Four laser tubes and their aiming heads must keep their alignment on a jolting field robot. Design the base that carries them; 40 a year. Datum: the middle between its four rubber mounts, mm.

Mounts: M8 studs at x ±215, y ±690, up to 3 off lengthwise. Two aluminium stiffening tubes, 25.4 wide and 1,440 long, are welded on top at x −239 and 191. Room: x ±455, less 30 a side for cables; ahead of y −871, where no cables pass, x ±430 between two steel columns; front limit y −957.

Heads: x ±107.5 and ±322.5, y −890. From each head's axis:
- beam going down, 39 by 51
- scanner, M6 from below: x −52 and 29, y ±28
- lens beneath, M4: x ±59
- air hose bush, 12: (62, 50)
- M4 from below: combiner (−9.9, 94.1) and (−38.1, 65.9); camera x 50 and 64, y 80; shutter x −43.5 and −7.5, y 137.8; tube rings x −55.5 and 4.5, y 470 and 1,100

One M6 earth screw at (300, 705).

Everything that must stay aligned sits on one plate, so jolts move it all together. It is 6.35 mm 6061, like the tubes welded on it, so the two grow alike with heat. At 836 by 1,675 mm it leaves the cable space free at both sides, and 12 mm in front and beside each column.

The outline and large openings are laser cut. The screw holes wait until the stiffeners are on, because welding would shift them.

Each beam leaves through a slot 44 by 56 mm, 2.5 mm clear all round. Behind each head, three windows 110 mm wide take nearly 8 kg out of a 24 kg plate. Between them they leave lands 100 mm long under the tube rings, and strips 105 mm wide for the stiffeners.

The mounts' holes are slots 15 by 9 mm, long in y, which take the studs' error lengthwise. Lens and earth screws get threads in the plate; the others pass through clearance holes from below.

CAD program (build123d, mm):

```python
"""Optical bed."""

from build123d import *

PLATE = 6.35
CLEAR = {3: 3.4, 4: 4.5, 5: 5.5, 6: 6.6, 8: 9, 10: 11, 12: 13.5, 16: 17.5}
WHEELBASE = 1380
AXLE_Y = WHEELBASE / 2
FRAME_FLOAT = 7
ISOLATOR_X = 215
EARTH_AT = {"floor": (300, 1000), "bed": (300, 705), "chassis": (400, AXLE_Y)}  # each on a spot scraped bare
HEAD_PITCH, HEAD_Y = 215, -890
HEAD_X = [(k - 1.5) * HEAD_PITCH for k in range(4)]
BED = (418, -945, 730)
BEAM_X = -24
SCANNER = (95.25, 69.85)
REACH = SCANNER[1] / 2
SCANNER_FEET = [(x, y) for x in (-52, 29) for y in (-28, 28)]
LENS_SCREW = 59
EXIT = (44, 56, 6)
PURGE_AT = (62, 50)
PURGE_BUSH = (12, 8)
COMBINER_Y = 80
HOLDER_SCREW = 20
BEAM_BOX = (76.2, 88.9)
LASER_X = BEAM_X - 1.5
CAMERA_X = 57
CAMERA_SCREW = 7
SHUTTER = (56, 82, 28)
SHUTTER_SCREW = 18
SHUTTER_Y = REACH + BEAM_BOX[1] + SHUTTER[2] / 2
SADDLE_Y = (470, 1100)
SADDLE_SCREW = 30


def ring_of(pcd, count, start=0):
    return [tuple(Vector(pcd / 2, 0).rotate(Axis.Z, start + 360 * k / count))[:2] for k in range(count)]


def outline(points):
    """A face through (x, y) corners; a third number rounds that corner."""
    face = Face(Wire.make_polygon([p[:2] for p in points]))
    for x, y, *radius in points:
        if radius:
            face = face.fillet_2d(radius[0], [face.vertices().sort_by_distance((x, y, 0))[0]])
    return face


def holes(d, points):
    """Round holes in the sketch that is being drawn."""
    with Locations(*points):
        Circle(d / 2, mode=Mode.SUBTRACT)


HOLDER_FEET = [(BEAM_X + x, COMBINER_Y + y) for x, y in ring_of(2 * HOLDER_SCREW, 2, 45)]
SHUTTER_FEET = [(LASER_X + s * SHUTTER_SCREW, SHUTTER_Y) for s in (-1, 1)]
CAMERA_FEET = [(CAMERA_X + s * CAMERA_SCREW, COMBINER_Y) for s in (-1, 1)]
LENS_FEET = [(-LENS_SCREW, 0), (LENS_SCREW, 0)]
SADDLE_FEET = [(LASER_X + s * SADDLE_SCREW, y) for y in SADDLE_Y for s in (-1, 1)]
ISOLATORS = [(x, y) for x in (-ISOLATOR_X, ISOLATOR_X) for y in (-AXLE_Y, AXLE_Y)]

half, front, rear = BED
with BuildPart() as bed:
    with BuildSketch():
        add(outline([(-half, front, 10), (half, front, 10), (half, rear, 10), (-half, rear, 10)]))
        with Locations(*ISOLATORS):
            SlotOverall(8 + FRAME_FLOAT, CLEAR[8], rotation=90, mode=Mode.SUBTRACT)
        holes(6, [EARTH_AT["bed"]])
        with Locations(*[(x, HEAD_Y) for x in HEAD_X]):
            RectangleRounded(*EXIT, mode=Mode.SUBTRACT)
            holes(CLEAR[6], SCANNER_FEET)
            holes(CLEAR[4], HOLDER_FEET + SHUTTER_FEET + CAMERA_FEET + SADDLE_FEET)
            holes(4, LENS_FEET)
            holes(PURGE_BUSH[0], [PURGE_AT])
            for y, long in ((345, 150), (785, 530), (1335, 370)):
                with Locations((BEAM_X + 10, y)):
                    RectangleRounded(110, long, 20, mode=Mode.SUBTRACT)
    extrude(amount=PLATE)

result = bed.part
```
